This part closes the magnetic circuit of a 0.9 mH choke across the ends of two core legs, each 30 x 78 mm and 60 mm apart between centres. It rests on 3 mm spacers that cover the leg ends, and two M5 posts, 18 mm apart and midway between the legs, hold it 15 mm beyond the spacers' faces. Two coils of 20 turns drive the flux with 100 A of direct current and ripple peaks estimated at 145 A, when the magnetic pull onto the spacers is about 145² x 0.0009 / (2 x 0.003) = 3,200 N; yearly need is 4,000.

The yoke has to pass the legs' whole flux from one to the other, and that flux carries ripple. I therefore stack it from 0.5 mm sheets of M400-50A, stamped as plain bars and interlocked in the die; a solid bar would heat up with eddy currents.

At 90 mm long and 78 mm deep it covers both legs to their outer edges. Its height of 30 mm equals a leg's width, so the flux density stays the same: 0.0009 x 100 / (40 x 0.030 x 0.078) = 0.96 T. At the two 6.6 mm screw holes 23.4 mm remain, and it rises to 1.23 T.

The lower edges of the sheets form one flat face on the spacers. The 3,200 N spread over both leg ends make 3,200 / (2 x 30 x 78) = 0.68 MPa, so the pull is carried by the spacers and not by the screws.

The part in CadQuery (millimetres):

```python
"""Choke yoke. x runs along it and y up, both from its middle, and z through the stack: the spacers' faces lie at y = -15, the posts' ends at z = 0."""

import cadquery as cq

CLEAR = {3: 3.4, 4: 4.5, 5: 5.5, 6: 6.6}  # clearance holes
LEG, STACK = 30, 78  # width of a leg and depth of the stack, of UI 90 laminations
CORE_W = 3 * LEG
CHOKE_SCREWS = [(x, 0) for x in (-9, 9)]


yoke = (
    cq.Workplane("XY")
    .box(CORE_W, LEG, STACK, centered=(True, True, False))
    .faces(">Z")
    .workplane(origin=(0, 0, STACK))
    .pushPoints(CHOKE_SCREWS)
    .hole(CLEAR[6])
)

result = yoke
```
